Design the right side plate of a tracked mower's welded frame. y runs rearward, z from the ground, x from the centreline; the outer face is at x 318.

- Two pivot bosses, 26 mm spigots: y −8 and 304, z 291.
- Gearbox, four M8 at (y, z): 413, 301; 439, 228; 517, 215; 610, 267. Its cover passes through: a belt shape round radius 52 at (558, 313) and 45 at (606, 330), another round radius 24 at (490, 288) and (558, 313).
- Welded on: bumper plate, y −113, z 272–345; cross tubes, 25 round at (−88, 326), 40 square at (685, 248); sill, y 200–665, z 80–135; corner post, y 665–705, z 80–228; gearbox doubler, 4 thick, y 380–663, z 135–338 (310 behind y 498); bulkhead, y 663–665, from z 236 up; outside, the track's bracket, y 200–500, z 78–135, and on it two gussets, y 212 and 340, up to z 235.
- On top, at z 346: actuator post, y 186–229, x 300–308, 1,500 N along y at z 388, with a pad welded underneath, 15 wide, 8 thick, y 158–258; cover bolt M6 at y 274, x 303.

Moving screws reach x 292. Wet grass. 500 a year.

The plate has to join pivots, gearbox, bumper and sill in one plane, and give the actuator post something stiff to stand on. I take 3 mm S235, laser cut and bent once. The doubler makes it 7 mm under the gearbox's bolts.

The bend turns the top edge inward as a rail 23 mm wide, at z 346 from the nose to y 498. It ends at x 295, 3 mm clear of the screw heads, and takes the post and the cover bolt. The post needs its pad: 1,500 N at 42 above the rail is 63 N m, or about 2,200 N up on one half of the post's foot and down on the other, 29 mm apart and 8 mm from the bend. Over some 30 mm of bare 3 mm rail that is near 390 N/mm², against a yield of 235. The pad stiffens the rail and spreads the load along the wall: over its 100 mm the two forces are 67 mm apart and about 950 N each, which over 50 mm of sheet is near 100 N/mm² at the bend and 160 in the wall below it.

In front the plate only has to reach pivots and bumper, so it is 68 deep at the nose below the bend and 108 at y 192. Behind that it drops to z 75, to back the sill and the corner post.

The gearbox opening follows the cover with 2 mm to spare. The cover rises to z 375 and the plate there ends at 310, so the opening breaks out through the top edge. The gearbox's bolt holes are 9 and the boss holes 26.3. The long cut edges are broken by 0.3, because paint runs thin on a sharp edge.

The model, in CadQuery:

```python
"""Right wall. It is drawn as the left one and mirrored, so it lies at negative x, with its outer face at -318."""

import math
import cadquery as cq

CLEAR = {3: 3.4, 4: 4.5, 5: 5.5, 6: 6.6, 8: 9, 10: 11, 16: 17}  # clearance holes by thread
EDGE_BREAK = 0.3  # the sheet pieces that are too large to tumble are brushed on both sides after the laser
SPROCKET_Y = 490
SPROCKET_Z = 288
WALL_X, WALL_T, WALL_TOP, WALL_BOTTOM, RAIL_X = 318, 3, 346, 75, 295
WALL_FRONT, WALL_STEP, WALL_REAR, RAIL_END = -113, 192, 705, 498
NOSE_Z = (272, 345)
WALL_REAR_TOP = 310
DRIVE_TILT = 20
FIRST_STAGE = (1, 17, 85)
SECOND_STAGE = (1.5, 16, 80)
COUNTER_AT = SECOND_STAGE[0] * (SECOND_STAGE[1] + SECOND_STAGE[2]) / 2
MOTOR_AT = COUNTER_AT + FIRST_STAGE[0] * (FIRST_STAGE[1] + FIRST_STAGE[2]) / 2
PAN_R = 52
PAN_END_R = 45
TAIL_BOSS_R = 24
WALL_LUGS = [(-68, 39), (-68, -39), (0, -78), (106, -61)]  # these four bolts also hold the gearbox to the wall
PIVOT_Y = (-8, 304)
PIVOT_Z = 291
BOSS_SPIGOT = 26
FOOT_BOLT = (303, 274)
BULKHEAD_Y, BULKHEAD_T = 663, 2
BOX_Y = BULKHEAD_Y + BULKHEAD_T
BOX_BOTTOM = 268


def polar(r, degrees, about=(0, 0)):
    return about[0] + r * math.cos(math.radians(degrees)), about[1] + r * math.sin(math.radians(degrees))


def break_edges(sheet, t, width, shortest=5):
    """Chamfers the cut edges of a sheet piece, on both sides; round holes, and reliefs under so many thicknesses long, stay square."""
    return (
        sheet.faces()
        .filter(lambda f: math.isclose(f.Area(), t * (sum(e.Length() for e in f.Edges()) / 2 - t), abs_tol=0.01))
        .edges()
        .filter(lambda e: e.Length() > shortest * t)
        .chamfer(width)
    )


def gearbox_opening(x):
    """The gearbox's cover reaches through, between its four bolts."""
    drive = cq.Workplane("YZ", origin=(x, SPROCKET_Y, SPROCKET_Z)).transformed(rotate=(0, 0, DRIVE_TILT))
    counter, motor = (COUNTER_AT, 0), (MOTOR_AT, 0)
    pan_r, end_r, tail_r = PAN_R + 2, PAN_END_R + 2, TAIL_BOSS_R + 2
    spread = math.degrees(math.acos((pan_r - end_r) / (MOTOR_AT - COUNTER_AT)))
    pan = (
        drive.moveTo(*polar(pan_r, spread, counter))
        .threePointArc((COUNTER_AT - pan_r, 0), polar(pan_r, -spread, counter))
        .lineTo(*polar(end_r, -spread, motor))
        .threePointArc((MOTOR_AT + end_r, 0), polar(end_r, spread, motor))
        .close()
        .extrude(WALL_T)
    )
    tail = drive.pushPoints([(COUNTER_AT / 2, 0)]).slot2D(COUNTER_AT + 2 * tail_r, 2 * tail_r).extrude(WALL_T)
    lugs = drive.pushPoints(WALL_LUGS).circle(CLEAR[8] / 2).extrude(WALL_T)
    return pan, tail, lugs


def make_left_wall(edge_break=EDGE_BREAK):
    top, outer = WALL_TOP - 2 * WALL_T, WALL_X - WALL_T

    wall = (
        cq.Workplane("YZ", origin=(outer, 0, 0))
        .polyline([
            (WALL_FRONT, top), (WALL_FRONT, NOSE_Z[0]), (-100, 262), (WALL_STEP, 232),
            (WALL_STEP, WALL_BOTTOM), (WALL_REAR, WALL_BOTTOM), (WALL_REAR, BOX_BOTTOM),
            (BOX_Y + 14, BOX_BOTTOM), (BOX_Y + 14, WALL_REAR_TOP), (RAIL_END + 10, WALL_REAR_TOP),
            (RAIL_END + 10, top - 4), (RAIL_END, top - 4), (RAIL_END, top),
        ])
        .close()
        .extrude(WALL_T)
    )
    for y, z, radius in [
        (-100, 262, 20),
        (WALL_STEP, 232, 22),
        (WALL_STEP, WALL_BOTTOM, 8),
        (WALL_REAR, WALL_BOTTOM, 8),
        (BOX_Y + 14, WALL_REAR_TOP, 3),
    ]:
        wall = wall.edges(cq.selectors.NearestToPointSelector((outer + WALL_T / 2, y, z))).fillet(radius)

    for opening in gearbox_opening(outer):
        wall = wall.cut(opening)
    wall = wall.cut(
        cq.Workplane("YZ", origin=(outer, 0, 0))
        .pushPoints([(y, PIVOT_Z) for y in PIVOT_Y])
        .circle((BOSS_SPIGOT + 0.3) / 2)
        .extrude(WALL_T)
    )

    # the bend along the top and the flange after it
    bend = (outer - WALL_T, top)
    flange = (
        cq.Workplane("XZ", origin=(0, WALL_FRONT, 0))
        .moveTo(WALL_X, top)
        .threePointArc(polar(2 * WALL_T, 45, bend), (bend[0], WALL_TOP))
        .lineTo(RAIL_X, WALL_TOP)
        .lineTo(RAIL_X, WALL_TOP - WALL_T)
        .lineTo(bend[0], WALL_TOP - WALL_T)
        .threePointArc(polar(WALL_T, 45, bend), (outer, top))
        .close()
        .extrude(WALL_FRONT - RAIL_END)
    )
    foot_hole = (
        cq.Workplane("XY", origin=(0, 0, WALL_TOP - WALL_T))
        .pushPoints([FOOT_BOLT])
        .circle(CLEAR[6] / 2)
        .extrude(WALL_T)
    )
    wall = wall.union(flange.cut(foot_hole))

    return break_edges(wall, WALL_T, edge_break)


result = make_left_wall().mirror("YZ")
```
